An upright rod locks a container door. At each end a cam turns with it and catches behind a keeper on the door frame. Design the cam.

Datum: the rod's end face, on its axis.

- Rod: steel tube, 30 mm outside, 24 mm bore. The cam stays on it for good.
- Keeper: 24 mm high, centred 144.5 mm beyond the datum, with a gap 24 mm wide on the axis. Its hook's inner face lies 7 mm from the axis toward the outside, and runs from 12 to 28 mm to one side.
- Turned by 90°, the cam must leave the gap freely.
- Rod bearing: it ends 0.5 mm short of the datum, with an outside radius of 21 mm. It is slid on over the finished cam; its bore is 30.8 mm, with a slit 16 mm wide on one side.
- The cam also stops the rod from sliding through the bearing.
- Load: 300 N on the handle, 330 mm out, with the door blocked; two cams share it.
- Outdoors; 2800 a year.

The handle gives 300 N x 0.33 m = 99 N m. As a toe turns in, it first bears on the hook's near edge, some 14 mm from the axis. Shared by two toes, that is 3.5 kN on each. The 26 mm reach puts 14 mm of toe behind the hook.

Toe and stop nose would waste much of a bar, so I cast the cam in steel by the lost-wax process. A 23 mm spigot centres it in the tube for a butt weld, and zinc protects both.

The bearing decides the outline. The body is no thicker than the 30 mm rod, and toe and nose are both 14 mm thick and point the same way, so that they pass the 16 mm slit. The nose reaches 21 mm, over the bearing's full wall, and stops the rod.

Toward the toe the body tapers to 18 mm, which leaves 3 mm on each side in the keeper's gap. The worst section is 20 mm from the rod, 28 mm thick: 3.5 kN x 124.5 mm over 2155 mm³ gives 200 MPa. The tube at the weld sees more, about 320 MPa, so the blocked door must be tested.

The model, in FreeCAD:

```python
"""Lock cam. It is butt welded to the rod's end at z = 0 and dressed flush. The toe points along +x when locked; the nose under it runs on the outer bearing."""

import math

import FreeCAD as App
import Part
from FreeCAD import Vector


def span(ends):
    return ends[1] - ends[0]


BASE_Z, TOP_Z = (30, 230), (2730, 2870)  # bottom and top rails
WALL_Z = (BASE_Z[1], TOP_Z[0])
SILL_H = 100
OPEN_Z = (WALL_Z[0] + SILL_H, WALL_Z[1] - SILL_H)
ROD_D = 30
ROD_WALL = 3
BEARING_Z = (-1035, -390, 132, 1035)
BEARING_H = 40
ROD_HALF = BEARING_Z[-1] + BEARING_H / 2 + 0.5
CAM_Z = span(OPEN_Z) / 2 + SILL_H / 2
TOE_REACH, TOE_T, TOE_H = 26, 14, 24
BEARING_WALL = 6
NOSE_H = 8


def slot(reach, z, high):
    """A round-ended bar from the cam's axis out to x = reach, centred on z."""
    r = TOE_T / 2
    low = z - high / 2
    end = reach - r
    outline = Part.Wire([
        Part.LineSegment(Vector(0, -r, low), Vector(end, -r, low)).toShape(),
        Part.Arc(Vector(end, -r, low), Vector(reach, 0, low), Vector(end, r, low)).toShape(),
        Part.LineSegment(Vector(end, r, low), Vector(0, r, low)).toShape(),
        Part.Arc(Vector(0, r, low), Vector(-r, 0, low), Vector(0, -r, low)).toShape(),
    ])
    return Part.Face(outline).extrude(Vector(0, 0, high))


toe = CAM_Z - ROD_HALF
spigot = ROD_D / 2 - ROD_WALL - 0.5
root = 0.5  # fillet where the spigot meets the shoulder
mid = root * (1 - math.sqrt(0.5))
outer = [Vector(x, 0, z) for x, z in (
    (spigot + root, 0), (ROD_D / 2, 0), (ROD_D / 2, 12), (14, 20), (12, toe - 45), (9, toe - 25),
    (9, toe + TOE_H / 2), (0, toe + TOE_H / 2), (0, -15), (spigot, -15), (spigot, -root))]
section = Part.Wire(
    [Part.LineSegment(a, b).toShape() for a, b in zip(outer, outer[1:])]
    + [Part.Arc(outer[-1], Vector(spigot + mid, 0, -mid), outer[0]).toShape()])
cam = Part.Face(section).revolve(Vector(0, 0, 0), Vector(0, 0, 1), 360)
# turn the seam to the back, clear of the toe and nose
cam = cam.rotated(Vector(0, 0, 0), Vector(0, 0, 1), 180)

for z, reach, high in ((toe, TOE_REACH, TOE_H), (NOSE_H / 2, ROD_D / 2 + BEARING_WALL, NOSE_H)):
    cam = cam.fuse(slot(reach, z, high)).removeSplitter()

# the corner between the nose's top and the round body
corner = [e for e in cam.Edges
          if isinstance(e.Curve, Part.Circle)
          and abs(e.Curve.Radius - ROD_D / 2) < 1e-4
          and abs(e.CenterOfMass.z - NOSE_H) < 1e-4]
result = cam.makeFillet(0.5, corner)
Part.show(result)
```
